The rear wall of a welded plasma chamber closes the ends of four 25 mm aluminium walls, 673 x 533 mm inside; 40 a year. It meets oxygen and fluorine plasma, and may bend 1 mm under the atmosphere. From its outer face's centre (x across, z up), twelve coolant stems pass at x ±180, z ±44.45, ±133.35 and ±222.25 mm, each in a bush whose 21.5 mm shank floats 1.25 mm each way, on a 28 x 3 mm O-ring under a flange with 0.2 mm end play, held by three M4 screws on a 50 mm circle; a valve of 38 mm bore sits at z -55 on four M6 screws, ±41 and ±25 from its axis; M6 screws hold manifolds at ±347, ±177.8 and, inside, a baffle at ±90, ±170 (these four have a 1.6 mm vent bored through them); M4 screws hold guards at x ±134, z 0 and ±177.8, and switches at x ±155 and ±175, z 273.

Air presses on this wall with 36 kN (673 x 533 mm x 0.101 N/mm²). In 6061-T6, 25 mm thick and merely supported at its edges, a plain plate bends 0.5 mm; that leaves a margin for the holes. The alloy welds to the other walls and stands both plasmas bare.

The plate is 723 x 583 mm, milled with a rebate 3 mm deep and 25 mm wide all round. The raised middle fits between the four walls and locates them, and the rim bears on their ends, so the welds needn't carry the air load.

Each stem hole is 24 mm: the 21.5 mm shank plus its float. The O-ring's groove is 2.2 mm deep, which squeezes the 3 mm cord by 27%, or 20% when the flange has risen by its 0.2 mm play.

Every thread is blind. The deepest drilling goes 19 mm into the rim, which is 22 mm thick, so no screw opens a leak. The baffle's threads lie in the vacuum, where a blind hole traps air; the vent through each screw lets it out. Ports and outer threads are cut after welding, when the metal has finished moving.

CAD program (CadQuery, mm):

```python
"""Chamber back. Its outer face lies in y = 0."""

import math
import cadquery as cq

BOTH = (-1, 1)
PITCH = {3: 0.5, 4: 0.7, 5: 0.8, 6: 1, 8: 1.25, 10: 1.5, 12: 1.75, 16: 2}
KF = {16: (30, 17.2, 20, 16), 40: (55, 41.2, 44.5, 38)}  # ISO 2861: outside, recess, tube, bore
ROOM_W = 673
ROOM_H = 533
WALL = 25
BOX_X = ROOM_W / 2 + WALL
BOX_Z = ROOM_H / 2 + WALL
REBATE = 3
LEAD_IN = 0.8
BAFFLE_SCREW = (90, 170)
SHELF_T = 12.7
SHELF_GAP = 76.2
SHELVES = 6
SHELF_PITCH = SHELF_T + SHELF_GAP
LEVELS = [(k - (SHELVES - 1) / 2) * SHELF_PITCH for k in range(SHELVES)]
STEM_X = 180
RAIL_SCREW = 2 * SHELF_PITCH
FEED_HOLE = 24
FEED_CIRCLE = 50
FEED_SEAL = (28, 3)
FEED_GROOVE_DEPTH = 2.2  # squeezes the wall's ring by 20 to 27% over the flange's play
MANIFOLD_X = 330
MANIFOLD_SCREW = 17
GUARD_FOOT = 134
GUARD_Z = 258
COVER_SWITCH, COVER_SWITCH_HOLES, PLUNGER, GUARD_SWITCH_X = (30, 18, 16), 20, 6, 165
INLET_Z = -55
VALVE_BOLT = (41, 25)


def tap(body, d, places, depth):
    """Blind tapped holes; the core drill goes three pitches further."""
    body = body.pushPoints(places).hole(d, depth)
    return body.pushPoints(places).hole(round(d - PITCH[d], 1), depth + 3 * PITCH[d])


def groove_of(ring):
    """Inside and outside of a face seal's groove; the atmosphere presses the ring on the inner wall."""
    bore, cord = ring
    return bore, round(bore + 2 * round(1.35 * cord, 1), 1)


def bolt_circle(d, count, start=90):
    return [(d / 2 * math.cos(a), d / 2 * math.sin(a)) for a in (math.radians(start + 360 * k / count) for k in range(count))]


def corners_of(u, v):
    return [(i * u, j * v) for i in BOTH for j in BOTH]


FEED_GROOVE = (*groove_of(FEED_SEAL), FEED_GROOVE_DEPTH)
SWITCH_REACH = COVER_SWITCH[1] / 2 + PLUNGER  # from a cover switch's screws to the cover
STEMS = [(side * STEM_X, z) for z in LEVELS for side in BOTH]
GUARD_SCREWS_Z = (-RAIL_SCREW, 0, RAIL_SCREW)

# The outer face is sketched in x and z; holes go from it towards +y.
plate = cq.Workplane("XZ").rect(2 * BOX_X, 2 * BOX_Z).extrude(-(WALL - REBATE))
plate = plate.union(cq.Workplane("XZ").rect(ROOM_W, ROOM_H).extrude(-WALL))
plate = plate.pushPoints([(0, INLET_Z)]).hole(KF[40][3])
plate = tap(plate, 6, [(x, INLET_Z + z) for x, z in corners_of(*VALVE_BOLT)], 14)
plate = plate.pushPoints(STEMS).cskHole(FEED_HOLE, FEED_HOLE + 2 * LEAD_IN, 90)

inside, outside, depth = FEED_GROOVE
grooves = cq.Workplane("XZ").pushPoints(STEMS).circle(outside / 2).circle(inside / 2).extrude(-depth)
plate = plate.cut(grooves)

plate = tap(plate, 4, [(x + u, z + v) for x, z in STEMS for u, v in bolt_circle(FEED_CIRCLE, 3)], 12)
plate = tap(plate, 6, corners_of(MANIFOLD_X + MANIFOLD_SCREW, RAIL_SCREW), 16)
plate = tap(plate, 4, [(side * GUARD_FOOT, z) for side in BOTH for z in GUARD_SCREWS_Z], 10)
plate = tap(plate, 4, [(x + hole, GUARD_Z + SWITCH_REACH) for x, hole in corners_of(GUARD_SWITCH_X, COVER_SWITCH_HOLES / 2)], 10)

# The baffle's screws enter from the inner face, sketched in z and x.
plate = plate.copyWorkplane(cq.Workplane("ZX", origin=(0, WALL, 0)))
plate = tap(plate, 6, [(z, x) for x, z in corners_of(*BAFFLE_SCREW)], 15)

result = plate
```
